The tray stands between a hot flask heater and the electrics below it. It carries the one and keeps liquid off the other. Datum: the bench, and angles from the front toward the right.

1. An insulating pad, 175 mm across, rests on it at 94.7 mm and must stay centred. Pad, heater and flask weigh 135 N.
2. It hangs from a ledge whose underside is at 124.7 mm, with a 350 mm opening and five M3 threads on a radius of 181 mm, 72° apart from 0°. It gets there through a 385 mm opening, then past an earth stud at 180° whose tip is 187.1 mm from the axis.
3. Spilt liquid leaves at the centre through a 12.7 mm pipe. A slot through the pad, 12.7 mm wide, leads there from the pad's front edge.
4. On a radius of 152 mm, a capillary and two leads cross it at 168°, 180° and 189°, in grommets for 8 mm holes, above any pooled liquid. Underneath hang a cut-out at 140° (M3, 54 mm apart) and a terminal block at 202° (M3, 30 mm apart).
5. It is earthed, damp at times, and up to 85 °C. 1,000 a year.

A funnel does both jobs. I spin it from 1.21 mm galvanised DX51D: the zinc resists damp without paint, save round the brazed pipe, and an earth screw finds bare metal.

In the middle is a well with a flat floor 175 mm across, which centres the pad. From the well's wall a cone climbs 20 mm over 35 mm, about 30°, so liquid runs inward, then round the pad to its slot. The flat brim lies 30 mm above the well's floor. The lead holes are in the brim, so liquid would have to fill the well and cone before it reached them.

The brim is 373 mm across. It overlaps the ledge by 11.5 mm and passes the 385 mm opening with 6 mm a side. Centred, it clears the earth stud by only 0.6 mm, so it is best held toward the front as it passes. Its five screw holes are 4 mm, loose for M3.

The centre hole is 12.8 mm, so the pipe can be brazed in. That burns off the zinc round it, where the tray is wettest, and the fume is harmful: braze under extraction, then cover the bare ring with zinc-rich paint. Four 4.2 mm holes take clinch nuts for cut-out and terminal block, so their screws go in from below and need no loose nuts above. An M4 hole serves the earth.

The part in OpenSCAD (millimetres):

```openscad
// Tray.

$fn = 96;

HEIGHT = 310;
SCREW_ANGLES = [0:72:288];
M3_WIDE = 4;
M4_CLEAR = 4.5;
CLINCH_HOLE = 4.2;
SPOUT_HOLE = 12.8;
DEPTH = 175;
RIB_BACK = 0.8;
KNIT = 1.5;
SLEEVE = 2;
TAIL_ANGLE = 9;
LINER = 6;
BOWL_WALL = 12;
PAD_FLOOR = 18;
WIRE_DEPTH = RIB_BACK + KNIT + SLEEVE / 2;
LINER_DEPTH = WIRE_DEPTH + SLEEVE / 2;
BOWL_DEPTH = LINER_DEPTH + LINER;
BOWL_BACK = BOWL_DEPTH + BOWL_WALL;
BULB_ANGLE = 168;
TRAY_Z = HEIGHT - DEPTH - BOWL_BACK - PAD_FLOOR;
TRAY_T = 1.21;
TRAY_RISE = 30;
TRAY_CONE = 130;
TRAY_R = 186.5;
TRAY_CORNER = 4;
WELL = [[90, 0], [95, 10]];  // radius and rise of its wall's foot and top
LEDGE_Z = TRAY_Z + TRAY_RISE;
LEDGE_NUT_R = 181;
FITTING_R = 152;
CUT_OUT_PITCH = 54;
BLOCK_PITCH = 30;
GROMMET_HOLE = 8;

TRAY_LINE = concat([[SPOUT_HOLE / 2, 0]], WELL, [[TRAY_CONE, TRAY_RISE], [TRAY_R, TRAY_RISE]]);
BEND_STEPS = 6;
reach = 3;

// A place under the tray's brim, with z downward and y outward.
module under_tray(angle, r = FITTING_R) {
    rotate([0, 0, angle])
        translate([0, -r, LEDGE_Z - TRAY_T])
            rotate([180, 0, 0])
                children();
}

module hole(d) {
    cylinder(d = d, h = 2 * reach, center = true);
}

module hole_pair(d, pitch) {
    for (k = [-1, 1])
        translate([k * pitch / 2, 0, 0])
            hole(d);
}

function heading(a, b) = atan2(b[1] - a[1], b[0] - a[0]);
function left(angle) = [-sin(angle), cos(angle)];

// The rounded corner b of the line a-b-c, moved t to the left.
function bend(a, b, c, r, t) =
    let (
        a1 = heading(a, b),
        a2 = heading(b, c),
        s = sign(a2 - a1),
        start = b - r * tan(abs(a2 - a1) / 2) * [cos(a1), sin(a1)],
        centre = start + s * r * left(a1)
    )
    [for (i = [0:BEND_STEPS])
        centre - (s * r - t) * left(a1 + (a2 - a1) * i / BEND_STEPS)];

// One face of the sheet, t to the left of a line with level ends.
function face(line, r, t) = concat(
    [line[0] + [0, t]],
    [for (i = [1:len(line) - 2])
        each bend(line[i - 1], line[i], line[i + 1], r, t)],
    [line[len(line) - 1] + [0, t]]
);

function reversed(points) = [for (i = [len(points) - 1:-1:0]) points[i]];

// A round sheet piece; the metal lies to the left of the line.
module spun(line, thickness, corner) {
    rotate_extrude($fn = 240)
        polygon(concat(face(line, corner, 0), reversed(face(line, corner, thickness))));
}

difference() {
    translate([0, 0, TRAY_Z - TRAY_T])
        spun(TRAY_LINE, TRAY_T, TRAY_CORNER);

    // tray screws
    for (a = SCREW_ANGLES)
        under_tray(a, LEDGE_NUT_R) hole(M3_WIDE);

    // earth
    under_tray(235) hole(M4_CLEAR);

    // cut-out and terminal block
    under_tray(140) hole_pair(CLINCH_HOLE, CUT_OUT_PITCH);
    under_tray(202) hole_pair(CLINCH_HOLE, BLOCK_PITCH);

    // grommets: one for each lead, and the capillary's
    for (a = [180, 180 + TAIL_ANGLE, BULB_ANGLE])
        under_tray(a) hole(GROMMET_HOLE);
}
```
